- Turns the steering arm of a waterproof servo. Datum: own axis, z 0 at the underside of its teeth.
- Driver 11 mm away, z 0 to 5.55: 9 teeth, module 0.75, 20°, shift 0.2, ratio 19:9. Above it a wheel reaches to 3.59 mm from this axis, up to z 9.
- Case walls are 17 mm apart.
- Two bearings, 6 × 10 × 2.5 mm: z 0 to 2.5, held by its bore on a fixed boss; z 9.2 to 11.7, held by its outside.
- A 1 mm O-ring in a 7.56 mm gland, z 11.9 to 13.
- Sensor shaft from below: 3 mm with flats 2 mm apart, tip z 6.7, to be turned without play.
- Arm: 25-tooth, 5.9 mm spline, z 13.5 to 17.6, 3 mm tapping screw.
- Fixed stops, from z 5.85 and 5.3 mm out, end the swing at 95° to each side of the direction straight away from the driver.
- 0.69 N·m at stall; 200,000 a year.

Wheel, shaft and spline are one acetal moulding, so no joint has to carry the 0.69 N·m. The mould parts under the teeth, which keeps a parting line off the seal's track.

The wheel has 19 teeth and is 16.3 mm across, close to what the walls allow. Over a 5.35 mm face the teeth take 0.69 / 0.0067 = 103 N.

The lower bearing's outer ring presses into a recess under the wheel, which saves height and leaves 1.6 mm to the tooth roots. Above it, a socket with small ribs, 1.98 mm apart, grips the sensor's 2 mm flats.

The hub is 6.6 mm in diameter at the upper bearing, to clear the wheel beside it, then steps to a 6 mm journal for bearing and ring. A lug 3 mm wide reaches 6.4 mm out, 1.1 mm past the start of the stops.

The arm's screw hole is 2.5 mm and blind, with 1.9 mm of solid above the socket, so water can't pass. Twisting stress at the spline's root is about 21 MPa at stall.

The model, in build123d:

```python
"""Output gear."""

import math
from collections import namedtuple
from build123d import *

DRAFT = 0.6
Z_BOSS = 37.8
Z_SPLINE = 41.9
Z_DECK = 20
LEAD_IN = 0.3
Gear = namedtuple("Gear", "module teeth shift tip_d thinning")  # thinning: of each tooth, as a share of the module
PRESSURE_ANGLE = 20
OUTPUT_WHEEL = Gear(0.75, 19, 0.57, 16.3, 0.05)
FACE_1 = 2
FACE_2 = 1.7
FACE_4 = 5.35
GEAR_GAP = 0.2
END_FLOAT = 0.1
Z_WHEEL_1 = Z_DECK + GEAR_GAP
Z_WHEEL_2 = Z_WHEEL_1 + FACE_1 + GEAR_GAP
Z_WHEEL_4 = Z_WHEEL_2 + FACE_2 + GEAR_GAP
PRESS = 0.03
SLIP = 0.1
SHAFT_D, SPLINE_D, SPLINE_ROOT_D, SPLINE_TEETH, ARM_HOLE_D = 6, 5.95, 5.55, 25, 2.5
SPLINE_TAPER, ARM_HOLE_H, SHOULDER_D = 0.09, 8.5, 6.6
LUG_R = 6.4
LUG_W = 3
LUG_H = 3.2
CRUSH_R, CRUSH_PITCH, CRUSH = 0.3, 1.4, 0.01  # tapered ribs that grip the flats of the potentiometer's shaft
BEARING_D = 10
BEARING_W = 2.5
RING_T = 0.4
Z_UPPER, Z_LOWER, RING_RELIEF = 33.5, Z_WHEEL_4, 0.2
POT_SHAFT_D = 3
POT_FLATS = 2
Z_POT_TIP = 31


def level(z):
    return Plane.XY.offset(z)


def discs(z, places, d):
    with BuildSketch(level(z)) as plan:
        with Locations(*places):
            Circle(d / 2)
    return plan.sketch


def side_view(points, x=0):
    """A polygon of (x, z) points in the centre plane, moved along by x."""
    with BuildSketch(Plane.XZ) as view:
        with BuildLine():
            Polyline(*[(x + u, v) for u, v in points], close=True)
        make_face()
    return view.sketch


def polar(radius, angle):
    return radius * math.cos(angle), radius * math.sin(angle)


def toothed(gear, z, turn=0):
    """Involute teeth with full round roots; the first tooth points along +x, turned on by so many pitches."""
    module, teeth, shift, tip_d, thinning = gear
    alpha, pitch = math.radians(PRESSURE_ANGLE), 2 * math.pi / teeth
    base = module * teeth / 2 * math.cos(alpha)
    tip, root = tip_d / 2, module * (teeth / 2 - 1.25 + shift)
    involute = lambda a: math.tan(a) - a
    at_base = (math.pi / 2 + 2 * shift * math.tan(alpha) - thinning) / teeth + involute(alpha)
    half_tooth = lambda r: at_base - involute(math.acos(base / r))
    # the root's round runs into the flank at a tangent, or on a pinion at the base circle
    centre = base
    for _ in range(20):
        centre = max(base, root + base * (pitch / 2 - half_tooth(centre)))
    start = math.hypot(base, max(0, math.sqrt(centre**2 - base**2) - (centre - root)))
    flank = [(r, half_tooth(r)) for r in (start + (tip - start) * (k / 4) ** 1.5 for k in range(5))]
    rising = [polar(r, -half) for r, half in flank]
    falling = [polar(r, half) for r, half in reversed(flank)]
    with BuildLine() as tooth:
        Spline(*rising)
        ThreePointArc(rising[-1], (tip, 0), falling[0])
        Spline(*falling)
        ThreePointArc(falling[-1], polar(root, pitch / 2), polar(start, pitch - flank[0][1]))
    return all_round(tooth.edges(), teeth, z, turn)


def all_round(edges, count, z, turn=0):
    """The face inside so many copies of one tooth's edges."""
    with BuildSketch(level(z)) as plan:
        make_face([edge.rotate(Axis.Z, (k + turn) * 360 / count) for k in range(count) for edge in edges])
    return plan.sketch


def serrated(z, tip_d, root_d, count):
    """A spline with rounded crests and roots."""
    quarter, mean = math.pi / 2 / count, (tip_d + root_d) / 4
    with BuildLine() as tooth:
        ThreePointArc(polar(mean, -quarter), (tip_d / 2, 0), polar(mean, quarter))
        ThreePointArc(polar(mean, quarter), polar(root_d / 2, 2 * quarter), polar(mean, 3 * quarter))
    return all_round(tooth.edges(), count, z)


def flatted(z, play=0):
    """The section of the potentiometer's shaft at its two flats."""
    with BuildSketch(level(z)) as plan:
        Circle((POT_SHAFT_D + play) / 2)
        Rectangle(2 * POT_SHAFT_D, POT_FLATS + play, mode=Mode.INTERSECT)
    return plan.sketch


shoulder, land, spline, top = (z - Z_LOWER for z in (Z_UPPER - END_FLOAT, Z_UPPER + BEARING_W, Z_BOSS, Z_SPLINE))
shaft, seat = SHAFT_D / 2, (BEARING_D - PRESS) / 2
with BuildPart() as gear:
    # spline with a lead-in for the arm
    loft([serrated(z, SPLINE_D - less, SPLINE_ROOT_D - less, SPLINE_TEETH) for z, less in ((spline, 0), (top, SPLINE_TAPER))], ruled=True)
    revolve(side_view([(shaft - LEAD_IN, top), (shaft, top), (shaft, top - LEAD_IN)]), Axis.Z, mode=Mode.SUBTRACT)

    # teeth, bearing shoulder, journal and stop lug
    extrude(toothed(OUTPUT_WHEEL, 0), FACE_4)
    hub = [(0, FACE_4), (SHOULDER_D / 2 + 0.1, FACE_4), (SHOULDER_D / 2, shoulder), (shaft, shoulder), (shaft, land), (shaft - 0.02, spline), (0, spline)]
    revolve(side_view(hub), Axis.Z)
    with Locations((0, 0, FACE_4)):
        Box(LUG_R, LUG_W, LUG_H, align=(Align.MIN, Align.CENTER, Align.MIN))

    # seat of the lower bearing, and ribbed socket that turns the potentiometer without play
    roof = BEARING_W + RING_RELIEF
    recess = [(0, 0), (seat + LEAD_IN / 2, 0), (seat, LEAD_IN), (seat, BEARING_W), (seat - RING_T, BEARING_W), (seat - RING_T, roof), (0, roof)]
    revolve(side_view(recess), Axis.Z, mode=Mode.SUBTRACT)
    with BuildSketch(level(roof)):
        add(flatted(0, SLIP))
        with GridLocations(CRUSH_PITCH, POT_FLATS + 2 * (CRUSH_R - CRUSH), 2, 2):
            Circle(CRUSH_R, mode=Mode.SUBTRACT)
    extrude(amount=Z_POT_TIP + 0.5 - Z_LOWER - roof, taper=DRAFT, mode=Mode.SUBTRACT)
    extrude(discs(top, [(0, 0)], ARM_HOLE_D), -ARM_HOLE_H, taper=DRAFT, mode=Mode.SUBTRACT)
    extrude(discs(top, [(0, 0)], ARM_HOLE_D + LEAD_IN), -LEAD_IN, taper=30, mode=Mode.SUBTRACT)

result = gear.part
```
